The road wheels of a tracked carrier are stiff moulded nylon and run on the inside of a rubber belt; each needs a cushioned tread. The rim is 122 mm across and 36 mm wide, tapers by 0.75 degrees a side from its mould, and may be stepped at its edges to suit. Wheels run in pairs with 54 mm between them for the belt's 44 mm wide guide lugs. At full suspension travel, neighbouring axles come within 139 mm of each other.

One tread carries about 315 N on average and 1,850 N on a hard bump, and the pair can be pushed sideways with 2,200 N. It runs wet and gritty at up to 17 km/h. We need 5,600 a year.

Natural rubber resists tearing and heats little as it rolls. At 5,600 a year a mould pays, and the tyre is compression moulded straight onto the primed rim, so the bond and not a stretch fit holds it.

The tread is 4 mm thick, making the wheel 130 mm across. Neighbours then pass with 9 mm between them; 8 mm of rubber would leave 1 mm.

A sideways push would peel a plain band, and the rim's taper would help it off. So the rubber turns down both sides of the rim in lips 3 mm wide and up to 2 mm deep, which lock it in both directions. It keeps to the rim's 36 mm width and so leaves 5 mm beside the guide lugs. The front outer edge has a 1.5 mm chamfer.

The model, in build123d:

```python
"""Tyre."""

import math
from functools import cache
from build123d import *

WHEEL_R = 65
TYRE_T = 4
TYRE_LIP, TYRE_LIP_W = 2, 3  # the rubber reaches down both sides of the rim
DRAFT = math.tan(math.radians(0.75))
WHEEL_W = 36


def lathe_section(points):
    """Half section (diameter, z) in the XZ plane; a third number chamfers that corner."""
    with BuildSketch(Plane.XZ) as section:
        Polygon(*((p[0] / 2, p[1]) for p in points), align=None)
        for p in points:
            if len(p) > 2:
                chamfer(section.vertices().sort_by_distance((p[0] / 2, p[1], 0))[0], p[2])
    return section.sketch


@cache
def make_tyre():
    """Vulcanised onto the primed rim."""
    seat, front = 2 * (WHEEL_R - TYRE_T), WHEEL_W - TYRE_LIP_W
    lip = seat - 2 * TYRE_LIP
    with BuildPart() as tyre:
        revolve(lathe_section([(lip, 0), (2 * WHEEL_R, 0), (2 * WHEEL_R, WHEEL_W, 1.5), (lip, WHEEL_W), (lip, front), (seat - 2 * DRAFT * front, front), (seat, TYRE_LIP_W), (lip, TYRE_LIP_W)]), Axis.Z)
    return tyre.part


result = make_tyre()
```
